Blue lamps behind the end walls show people that the robot is coming. We need the piece that spreads their light into an even strip and keeps dust off them.

The wall is aluminium, 310 mm long, with a channel along its whole length. Measured inward from the wall's face, the channel is 13.5 mm high through the first 1.5 mm, then 15.5 mm high to its floor at 8 mm. A 10 mm wide LED tape is stuck along the middle of that floor, with the lamps' fronts at 6.2 mm depth and 16.7 mm apart. Both channel ends are open until the corner blocks go on.

Passing trolleys will knock it. Temperature 5 to 35 °C. It should come out without tools once a corner is off. 200 a year.

The channel has one section from end to end, so the diffuser is a profile too: opal polycarbonate, extruded and sawn. Polycarbonate takes knocks that would crack acrylic.

The face is 13.1 mm high and flush with the wall. Behind it the section widens to 15.1 mm, so the channel's lips hold it and it slides in from an open end. No screw or glue is needed. Play is 0.2 mm above and below.

Its back is hollow, 10.7 mm high, and straddles the 10 mm tape with its two legs on the channel floor. The front wall is 1.5 mm thick, which leaves 4.7 mm of air before the lamps for their light to spread. That is too little for lamps 16.7 mm apart. By the cos⁴ law the wall gets over eight times as much light straight before a lamp as midway between two, so the strip shows as a row of dots and misses the need for even light. So the tape's designer is asked for one with lamps at most 4.7 mm apart, such as 240 to the metre (4.2 mm). By the same law the light on the wall then varies by under 6% from lamp to gap. The diffuser's section suits that tape if it is at most 10 mm wide and, with its lamps, 1.8 mm thick, which keeps the 4.7 mm of air. The new tape must still run on 5 V and draw no more than the present 1.5 W, since the robot's four tapes already take 1.6 A through a 2 A fuse.

The length is 309.6 mm. From 20 to 35 °C it grows about 0.2 mm more than the aluminium, and the 0.4 mm of end play takes that.

CAD program (CadQuery, mm):

```python
"""End diffuser. X runs along the wall from its middle, Y inward from its face, and Z is the height above the floor."""

import cadquery as cq

HALF_W = 200
CORNER_R = 45
FLAT_X = HALF_W - CORNER_R
FIT = 0.2
LIGHT_Z = 239.5
LIGHT_H = 13.5
SKIN = 1.5
WEB = 1.5
CHANNEL_DEPTH = 8
CHANNEL_LIP = 1

face, foot = LIGHT_H / 2 - FIT, LIGHT_H / 2 + CHANNEL_LIP - FIT
inner = face - 1.2

section = [
    (0, -face),
    (SKIN + FIT, -face),
    (SKIN + FIT, -foot),
    (CHANNEL_DEPTH, -foot),
    (CHANNEL_DEPTH, -inner),
    (WEB, -inner),
    (WEB, inner),
    (CHANNEL_DEPTH, inner),
    (CHANNEL_DEPTH, foot),
    (SKIN + FIT, foot),
    (SKIN + FIT, face),
    (0, face),
]

result = (
    cq.Workplane("YZ", origin=(0, 0, LIGHT_Z))
    .polyline(section)
    .close()
    .extrude(FLAT_X - FIT, both=True)
)
```
